The back wall of a machine tool's enclosure is built in three tiers. This panel is the middle tier of one half: 3,546.5 long and 2,930 high. It keeps coolant and chips in.

Datum: lower corner, outer face.
- The panel below has M6 threads at 150, 1,232, 2,314 and 3,397 along, 31 in from the outer face. The panel above is screwed down at the same places.
- At each end, M8 screws at 200, 1,465 and 2,730 up, also 31 in, hold it to the next panel or to a corner post.
- Three uprights of 50.8 square box are welded inside, at 591, 1,773 and 2,955 along.
- An emergency stop hangs inside, 1,100 above a deck that lies 200 below the panel. It has two M5 screws, 92 apart, about a point 1,182 along.
- Wall and roof above weigh about 2.6 kN.
- The walls are aligned on site, and eight panels are needed a year.

At eight a year a large, flat wall should need no tooling, so the panel is laser-cut from 2.66 mild steel and folded on four sides. Flat, it would measure about 3,640 × 3,020, and sheet this thin is sold only up to about 2,000 wide. It is therefore cut and folded as two halves, which are butt-welded over their full height at 1,773 along, where the middle upright backs the seam. The model doesn't have this seam yet: it still shows the panel as one piece. It is painted once the uprights are welded in.

The flanges make it 53.5 deep. That is the sheet plus a 50.8 upright, so uprights and flanges end flush. The long folds have an inside radius of 8, and the flanges stop 11 short of each corner, where two bends would otherwise run into each other. The face is cut away there too, so the panel as drawn has a hole 11 square at each corner, which lets coolant and chips out. Before painting, a 20 long piece of 10 square steel bar must be welded into each corner, flush with the outer face and both edges, and the gap of about 1 that it leaves to the ends of both folds must be welded shut.

Alignment on site decides the holes. The lower flange has slots of 11 × 6.6, which let an M6 screw shift 2.5 either way along the wall. The end flanges have holes of 10 diameter for M8. The upper flange is tapped M6, so nobody has to hold nuts inside.

The stop's two M5 threads are tapped straight into the sheet, 900 up. They lie midway between two uprights, so its housing has free sheet round it.

The model, in CadQuery:

```python
"""Back middle panel."""

import cadquery as cq

LENGTH, HEIGHT = 7200, 4850  # enclosure
DECK = 800  # inner floor and top of the bed ways
SHEET = 2.66
TUBE = 50.8
CLEAR = {4: 4.5, 5: 5.5, 6: 6.6, 8: 9, 10: 11, 12: 13.5, 14: 15.5, 16: 17.5, 20: 22, 24: 26, 30: 33}
COARSE, TIER_SLOT = {5: 5.8, 6: 7, 8: 10}, 11  # ISO 273 coarse; the length of the slots between a wall's tiers
SEAMS, WALL_D, BOLT_IN = (0, 1000, 3930, HEIGHT), SHEET + TUBE, 31  # tiers; depth of a panel; its bolt line
PANEL_BEND = 8
BACK_W = LENGTH / 2 - SHEET - TUBE  # width of a back panel
BACK_BAYS = 3
SEAM_BOLT_Z = (500, 1200, 2465, 3730, 4700)
SIDES = (-1, 1)


def spread(first, last, count):
    return [first + (last - first) * k / (count - 1) for k in range(count)]


def folded(plane, width, depth, t, radius):
    """The section of a sheet with both edges folded up; radius is the inside radius."""
    outer = radius + t
    return (
        plane.moveTo(0, depth)
        .lineTo(0, outer)
        .tangentArcPoint((outer, 0), relative=False)
        .lineTo(width - outer, 0)
        .tangentArcPoint((width, outer), relative=False)
        .lineTo(width, depth)
        .lineTo(width - t, depth)
        .lineTo(width - t, outer)
        .tangentArcPoint((width - outer, t), relative=False)
        .lineTo(outer, t)
        .tangentArcPoint((t, outer), relative=False)
        .lineTo(t, depth)
        .close()
    )


def tray(width, height, depth, t, radius):
    """A panel on z = 0 from the origin, with four flanges folded up and relieved corners."""
    relief = radius + t + 0.5
    sides = folded(cq.Workplane("XZ", origin=(0, relief, 0)), width, depth, t, radius).extrude(-(height - 2 * relief))
    ends = folded(cq.Workplane("YZ", origin=(relief, 0, 0)), height, depth, t, radius).extrude(width - 2 * relief)
    return sides.union(ends)


tier = 1
panel_h = SEAMS[tier + 1] - SEAMS[tier]
panel = tray(BACK_W, panel_h, WALL_D, SHEET, PANEL_BEND)

# seam bolts: slots in the lower flange, M6 threads in the upper one
seam_bolts = [(x, BOLT_IN) for x in spread(150, BACK_W - 150, round(BACK_W / 1400) + 1)]
slots = cq.Workplane("XZ").pushPoints(seam_bolts).slot2D(TIER_SLOT, CLEAR[6]).extrude(-SHEET)
threads = cq.Workplane("XZ", origin=(0, panel_h, 0)).pushPoints(seam_bolts).circle(6 / 2).extrude(SHEET)
panel = panel.cut(slots).cut(threads)

# bolt holes through both side flanges
side_bolts = [(z - SEAMS[tier], BOLT_IN) for z in SEAM_BOLT_Z if SEAMS[tier] < z < SEAMS[tier + 1]]
panel = panel.cut(cq.Workplane("YZ").pushPoints(side_bolts).circle(COARSE[8] / 2).extrude(BACK_W))

# M5 threads for the stop station
stop_station = [(BACK_W / BACK_BAYS + s * 46, DECK + 1100 - SEAMS[tier]) for s in SIDES]
panel = panel.cut(cq.Workplane("XY").pushPoints(stop_station).circle(5 / 2).extrude(SHEET))

result = panel
```
